The core and coils of a mine transformer, about 1,280 kg, slide endwise into their tank on two skids. Each skid needs a rail to slide on and to be bolted to. The core can come out again underground, so the sliding face must stay usable.

Measure x from the tank's middle. The rail lies on five saddles, each 20 mm thick, at x = 0, ±521 and ±860. The skid is 40 mm wide and runs along the rail's centreline. The core rests on each skid at two feet 820 mm apart, a quarter of the weight on each. M16 bolts come down through the skid at x = ±660 and reach 18.5 mm below its sole.

A guide strip will be fixed against the rail's outer side, and must leave the skid 2.5 mm of play. The end covers close on faces at x = ±943; the rail should reach as near to them as it safely can. Yearly need: 600.

This is a beam, a slideway and a nut in one, and plain flat bar does all three. I saw it from 45 × 20 mm S235.

The width follows from the skid: 40 mm plus 2.5 mm on each side puts the guide in its place without spacers.

For the thickness I let one foot stand in the middle of the widest gap, 501 mm between saddle faces, and ignore the help of the skid. A quarter of the weight is 3.14 kN, so 3.14 × 501 / 4 = 393 kNmm on 45 × 20² / 6 = 3,000 mm³ gives 131 MPa. A 15 mm bar would reach 233 MPa, practically the yield point. The 20 mm also holds the full 18.5 mm of the bolts.

The length is 1,876 mm. The rail runs out through the end flanges, so the skid finds it early, and stops 5 mm short of the covers' faces.

The two M16 threads are cut through the bar once it is welded in, so that welding can't shift their spacing.

The part in OpenSCAD (millimetres):

```openscad
// Rail.

$fn = 96;

rail_l = 1876;
rail_w = 45;
rail_t = 20;
skid_bolt_x = 660;
rail_holes = [[-skid_bolt_x, 0], [skid_bolt_x, 0]];
d = 16;
eps = 0.01;

module rail() {
    difference() {
        translate([-rail_l / 2, -rail_w / 2, 0])
            cube([rail_l, rail_w, rail_t]);
        for (p = rail_holes)
            translate([p[0], p[1], -eps])
                cylinder(d = d, h = rail_t + 2 * eps);
    }
}

rail();
```
